We need a plain bearing for the chromed 19.96 mm rod of an air cylinder, which slides at up to 1 m/s and turns freely. It goes into a 26 H7 seat in an aluminium cover, from the inside, against a shoulder with a 23 mm opening. Measured from that shoulder, the seat is 11 mm long and then opens into a pocket, where a moving sleeve comes to within 13 mm. The side load is about 130 N. The bearing is greased at assembly, and the rod's drag must not pull it back out of its seat. Yearly need: 20,000.

Grease, a hard chromed rod and a light load suit a plain bronze bush. It is 12 long, which leaves 1 mm to the sleeve. With its chamfers off, 11 mm of bore carries 130 / (20 × 11) = 0.6 MPa.

A press fit holds it, since the shoulder stops it in one direction only. The outside is 26.05, so it is about 0.02 to 0.06 tight in the H7 seat. Pressing takes about 0.03 off the bore. It is therefore turned to 20.06 and ends at 20.03, with 0.07 of play on the rod.

Cast bronze tube leaves little to cut away, and bore and seat are turned in one chucking to keep them concentric. Chamfers of 0.5 at both ends lead in the rod and the press.

The part in OpenSCAD (millimetres):

```openscad
// Bush.

$fn = 96;

ROD = 20;
EDGE = 0.5;
BUSH_SEAT_D = 26;
BUSH_PRESS = 0.05;
BUSH_CLOSING = 0.03;  // what pressing takes off its bore
BUSH_BORE = ROD + 0.03 + BUSH_CLOSING;  // 20 F7 once pressed in
BUSH = 12;

outside = BUSH_SEAT_D + BUSH_PRESS;

// Wall section of a tube from z = 0 up, all four corners chamfered
module wall(r_in, r_out, h, c) {
    polygon([
        [r_in + c, 0],
        [r_out - c, 0],
        [r_out, c],
        [r_out, h - c],
        [r_out - c, h],
        [r_in + c, h],
        [r_in, h - c],
        [r_in, c]
    ]);
}

module bush() {
    rotate_extrude()
        wall(BUSH_BORE / 2, outside / 2, BUSH, EDGE);
}

bush();
```
